A robot arm's shoulder turret stands on this rotating plate. Origin on the waist axis, x forward, underside down; 300 a year.

- Hub below: an 18 mm neck rises through the plate; four M3 at 12 mm radius, on the x and y axes.
- Two upright plates, each with a tab 8 long, 3 thick and 3 deep, centred at (22, −18.5) and (−8, 26.5). The tabs set the shoulder's direction.
- Their brackets' M3 screws: (11.5, −32.5), (28.5, −32.5), (−11.5, 40.5), (5.5, 40.5).
- Two M3 stop screws hang below at (±11.3, 32.1) and take 100 N sideways.
- A 4 x 4 mm magnet at (28.6, 16.5) faces a switch below.
- M3 cable clip at (−21, 8).
- A fixed bearing ring, 55 mm across on the waist axis, passes 1 mm under the plate; outside it, fixed screw heads pass 1.5 mm under.
- Loads: 10 N m tilting, 3.2 N m turning.

With the fixed ring passing 1 mm below and fixed heads 1.5 mm, there is no room for nuts, so the bracket, stop and clip screws all thread into the plate. Four millimetres of 6061 gives M3 eight turns, of which the bracket screws use six. It also swallows the 3 mm tabs and lets the 4 mm magnet lie flush with both faces.

The neck's bore is reamed to 18 mm with a small lead-in, and centres the turret. The hub's four screws then have clearance holes and only clamp.

The shoulder's direction comes from the tab slots, 8.15 x 3.6 mm. The tabs stand 45 mm apart across the plate, so 0.15 mm of end play allows a twist of at most 0.2°. The looser fit across the thickness lets the plates drop in.

The laser cuts the outline, 64 x 84 mm, with its corners trimmed back to the screws, and the slots in the same pass.

CAD program (CadQuery, mm):

```python
"""Turntable."""

import math
import cadquery as cq


def polar(r, angle, about=(0, 0)):
    return (about[0] + r * math.cos(math.radians(angle)), about[1] + r * math.sin(math.radians(angle)))


def circle_of(r, count, first=45, about=(0, 0)):
    return [polar(r, first + k * 360 / count, about) for k in range(count)]


def square_of(side, about=(0, 0)):
    return circle_of(side / math.sqrt(2), 4, 45, about)


def both_sides(points):
    """The points and their mirror images across the y axis."""
    return [*points, *[(-x, *rest) for x, *rest in reversed(points)]]


WAIST_SWING = 120
OVERRUN = 3
CLEAR = {2: 2.4, 3: 3.4, 4: 4.5, 5: 5.5}
CAP_HEAD = {2: (3.8, 1.5), 3: (5.5, 2.5), 4: (7, 3)}  # across, key
LEAD_IN = 0.3
NEMA_HOLES = 31
ARM_GEARBOX = 42
BELT_PITCH = 2
SMALL_TEETH = 20
LARGE_TEETH = 48
BASE_BELT = 158


def pitch_radius(teeth):
    return teeth * BELT_PITCH / (2 * math.pi)


def centres(belt, teeth=SMALL_TEETH):
    """Centre distance of the two pulleys on a belt of that length."""
    straight = belt - (teeth + LARGE_TEETH) * BELT_PITCH / 2
    step = pitch_radius(LARGE_TEETH) - pitch_radius(teeth)
    return (straight + math.sqrt(straight**2 - 8 * step**2)) / 4


MAGNET_HOLE = 4.1
BASE_MOTOR_AT = (0, -centres(BASE_BELT))
BASE_MOTOR_SCREWS = square_of(NEMA_HOLES, BASE_MOTOR_AT)
WAIST_NECK = 18
WAIST_KEY_ANGLE = 135
WAIST_BOLTS = circle_of(12, 4, 45 + WAIST_KEY_ANGLE)
BASE_SENSOR_R, STOP_R = 33, 34
BASE_MAGNET = polar(BASE_SENSOR_R, WAIST_SWING - 90)


def waist_stop(x, y):
    """Place of the screw under the turntable whose head meets that of the fixed screw at (x, y), OVERRUN past the waist's range."""
    r, head = math.hypot(x, y), CAP_HEAD[3][0]
    apart = math.acos((r**2 + STOP_R**2 - head**2) / (2 * r * STOP_R))
    return polar(STOP_R, math.degrees(math.atan2(y, x) + apart) + WAIST_SWING + OVERRUN)


WAIST_STOPS = both_sides([waist_stop(*BASE_MOTOR_SCREWS[0])])  # one for each end of the range
TURNTABLE_T, PLATE_T = 4, 3
TURNTABLE_EDGE = [(-3, -38), (31, -38), (37, -27), (37, 20), (14, 46), (-20, 46), (-27, 30), (-27, -14)]
TURRET_NEAR = 17
TURRET_FAR = TURRET_NEAR - ARM_GEARBOX
BRACKET_X = (20, -3)
BRACKET_FOOT_HOLES = both_sides([(8.5, 12.5)])
TAB_X = (22, -8)
TAB_SLOT = (8.15, 3.6)
TURRET_CLIP_AT = (-21, 8)

# the near bracket is turned half round
BRACKET_FEET = [
    *[(BRACKET_X[0] - x, -TURRET_NEAR - PLATE_T - y) for x, y in BRACKET_FOOT_HOLES],
    *[(BRACKET_X[1] + x, PLATE_T - TURRET_FAR + y) for x, y in BRACKET_FOOT_HOLES],
]
TABS = list(zip(TAB_X, (-TURRET_NEAR - PLATE_T / 2, PLATE_T / 2 - TURRET_FAR)))

plate = cq.Workplane("XY").polyline(TURNTABLE_EDGE).close().extrude(TURNTABLE_T).edges("|Z").fillet(1.5)

# a reamed bore with a lead-in on the lower face
plate = (
    plate.pushPoints([(0, 0)])
    .circle(WAIST_NECK / 2)
    .cutThruAll()
    .faces("<Z")
    .edges(cq.selectors.RadiusNthSelector(-1))
    .chamfer(LEAD_IN)
)

result = (
    plate.pushPoints(TABS)
    .rect(*TAB_SLOT)
    .cutThruAll()
    .pushPoints(WAIST_BOLTS)
    .circle(CLEAR[3] / 2)
    .cutThruAll()
    .pushPoints([*BRACKET_FEET, *WAIST_STOPS, TURRET_CLIP_AT])
    .circle(3 / 2)
    .cutThruAll()
    .pushPoints([BASE_MAGNET])
    .circle(MAGNET_HOLE / 2)
    .cutThruAll()
)
```
